A motor's encoder needs a housing on the motor's rear end. Heights count from the motor's rear face, and x points to the socket's side.

1. Motor: 56 mm bore to centre on. Four M3 tie screws on a 66 mm circle, the first at 27°, have their heads inside the cover and clamp it.
2. A 10 mm shaft comes through; its end screw reaches 25.5.
3. A round board, 66 mm across, lies at 10 on spacers, with M3 screws at (17, ±17) and (−22, ±11.5). Two 3 mm dowels at (−16, ±11.5) locate it within 0.1 mm.
4. Leads over the board reach 29.
5. A socket with an M10 × 0.75 thread, 5 mm long, and a 12.5 mm collar enters from the side at 15.
6. A lid with a 2 mm spigot and two M3 screws closes the end.
7. Indoor air. Sixty a year.

It is a cup, and at sixty a year it is turned from 6061 bar and painted.

The bore is 73 mm: it clears the board by 3.5 mm all round and the tie-screw heads by 0.75. At 34 mm high, the cover leaves 3 mm between the highest lead and the lid's spigot.

The 6 mm wall does two jobs. The lid's M3 threads sit in its middle with 1.5 mm of metal on each side. The socket's thread finds 5.3 mm of wall behind a flat spot 14 mm wide, which gives its collar a true seat.

The floor is only 3 mm thick under the tie screws. Further in, a 3 mm spigot centres the cover in the motor and doubles the floor to 6 mm. All four board screws and both dowels lie within the spigot, so they get that full depth. A 12 mm hole lets the shaft through with 1 mm to spare.

The part in build123d (millimetres):

```python
"""Rear cover."""

import math
from build123d import *

SPIGOT_PLAY = 0.08  # comes off a large spigot that carries no bearing
LEAD = 0.5  # lead-in chamfer
EDGE = 0.3  # broken edge
DOWEL_D = 3
DOWEL_PRESS = 0.02
DOWEL_SEAT = DOWEL_D - DOWEL_PRESS
PITCH = {2.5: 0.45, 3: 0.5, 4: 0.7, 5: 0.8, 6: 1}
CLEAR = {2.5: 2.7, 3: 3.4, 4: 4.5, 5: 5.5, 6: 6.6}
FEEDBACK_THREAD = (10, 0.75)  # its hole passes the pigtail's two plugs, one after the other
SPOT_D, SPOT_DEPTH = 14, 0.7  # seat of the feedback socket on the round wall
TIE_SCREWS = (33, 4, 27)
BRAKE_ROOM_D = 56
COVER_D = 85
COVER_L = 34
COVER_BORE = 73
COVER_FLOOR = 3
COVER_PILOT_L = 3
COVER_SHAFT_BORE = 12
LID_SCREWS, LID_THREAD_DEPTH = (39.5, 2, -45), 6
FEEDBACK_SOCKET_Z = 15
FEEDBACK_SCREWS = [(17, 17), (17, -17)]
READ_HEAD_ANGLE = 180
HEAD_SCREW_AT = (22, 11.5)
HEAD_DOWEL_AT = (16, 11.5)
COVER_PROFILE = [(BRAKE_ROOM_D - SPIGOT_PLAY, -COVER_PILOT_L, LEAD), (BRAKE_ROOM_D - SPIGOT_PLAY, 0), (COVER_D, 0, 1), (COVER_D, COVER_L, EDGE)]
COVER_INSIDE = [(COVER_SHAFT_BORE, -COVER_PILOT_L), (COVER_SHAFT_BORE, COVER_FLOOR), (COVER_BORE, COVER_FLOOR), (COVER_BORE, COVER_L, LEAD)]
DOWN = (Align.CENTER, Align.CENTER, Align.MAX)


def polar(r, angle):
    return r * math.cos(math.radians(angle)), r * math.sin(math.radians(angle))


def turned(point, angle):
    return tuple(Vector(*point).rotate(Axis.Z, angle))[:2]


def pattern(r, count, first):
    return [polar(r, first + 360 * k / count) for k in range(count)]


def chamfered(profile, inside=False):
    """A profile's (diameter, z) points with each chamfer drawn out."""
    to_face = -1 if not inside else 1
    points = [(profile[0][0] + to_face, profile[0][1]), *profile, (profile[-1][0] + to_face, profile[-1][1])]
    out = []
    for before, (d, z, *chamfer_size), after in zip(points, points[1:], points[2:]):
        for d1, z1, *_ in (before, after) if chamfer_size else ():
            share = chamfer_size[0] / math.hypot((d1 - d) / 2, z1 - z)
            out.append((d + (d1 - d) * share, z + (z1 - z) * share))
        if not chamfer_size:
            out.append((d, z))
    return out


def half_section(outside, bore=None):
    """The half section of a turned piece, for revolve."""
    inner = chamfered(bore, inside=True) if bore else [(0, outside[0][1]), (0, outside[-1][1])]
    with BuildSketch(Plane.XZ, mode=Mode.PRIVATE) as section:
        Polygon(*[(d / 2, z) for d, z in chamfered(outside) + inner[::-1]], align=None)
    return section.sketch


def mouth(z, x=0, y=0, way=(0, 0, 1)):
    """The face that holes are drilled into; way points out of it."""
    return Location(Plane((x, y, z), z_dir=way))


def from_above(z, places):
    return Locations(*[mouth(z, x, y) for x, y in places])


def from_below(z, places):
    return Locations(*[mouth(z, x, y, (0, 0, -1)) for x, y in places])


def drilled(d, depth):
    Cylinder(d / 2, depth, align=DOWN, mode=Mode.SUBTRACT)


def tapped_blind(d, depth):
    drilled(d, depth)
    drilled(d - PITCH[d], depth + 2 * PITCH[d])


HEAD_SCREWS, HEAD_DOWELS = ([turned((x, side * y), READ_HEAD_ANGLE) for side in (1, -1)] for x, y in (HEAD_SCREW_AT, HEAD_DOWEL_AT))

with BuildPart() as cover:
    revolve(half_section(COVER_PROFILE, COVER_INSIDE), Axis.Z)
    with from_below(0, pattern(*TIE_SCREWS)):
        drilled(CLEAR[3], COVER_FLOOR)
    with from_below(-COVER_PILOT_L, FEEDBACK_SCREWS + HEAD_SCREWS):
        drilled(3, COVER_PILOT_L + COVER_FLOOR)
    with from_below(-COVER_PILOT_L, HEAD_DOWELS):
        drilled(DOWEL_SEAT, COVER_PILOT_L + COVER_FLOOR)
    with from_above(COVER_L, pattern(*LID_SCREWS)):
        tapped_blind(3, LID_THREAD_DEPTH)
    with Locations(mouth(FEEDBACK_SOCKET_Z, COVER_D / 2, 0, (1, 0, 0))):
        drilled(SPOT_D, SPOT_DEPTH)
        drilled(FEEDBACK_THREAD[0], COVER_D / 4)

result = cover.part
```
